- Carries an 8 mm square printed code, with at least 1 mm blank all round, that identifies a server heat sink.
- Sits on a flat, upright, bare aluminium face, 85 mm long and 22 mm high, washed before the label goes on.
- A baffle wall runs close beside that face: the label may stand out 0.3 mm at most.
- The face can reach 80 °C, with dry air moving past at a few metres a second for the server's life.
- It must not peel, since a loose label could block the air channels.
- Needed: 50,000 a year, applied by hand.

The code and its border need 10 x 10 mm. A label of 12 x 11 mm leaves 2 mm beside the code and 1.5 mm above and below it, which allows for some drift between print and cut. It fits the 22 mm face with room for placing by hand.

Self-adhesive polyester film suits a dry face at 80 °C, provided that the adhesive is a grade rated for that heat. At 0.1 mm it takes a third of the room beside the baffle.

The labels are printed and die-cut on a roll, so they peel off one at a time. The corners have a radius of 0.5 mm, because a sharp corner is the first place to lift in moving air.

The part in CadQuery (millimetres):

```python
"""Label."""

import cadquery as cq

LABEL_W, LABEL_H, LABEL_T, LABEL_R = 12, 11, 0.1, 0.5

result = (
    cq.Workplane("XY")
    .rect(LABEL_W, LABEL_H)
    .extrude(LABEL_T)
    .edges("|Z")
    .fillet(LABEL_R)
)
```
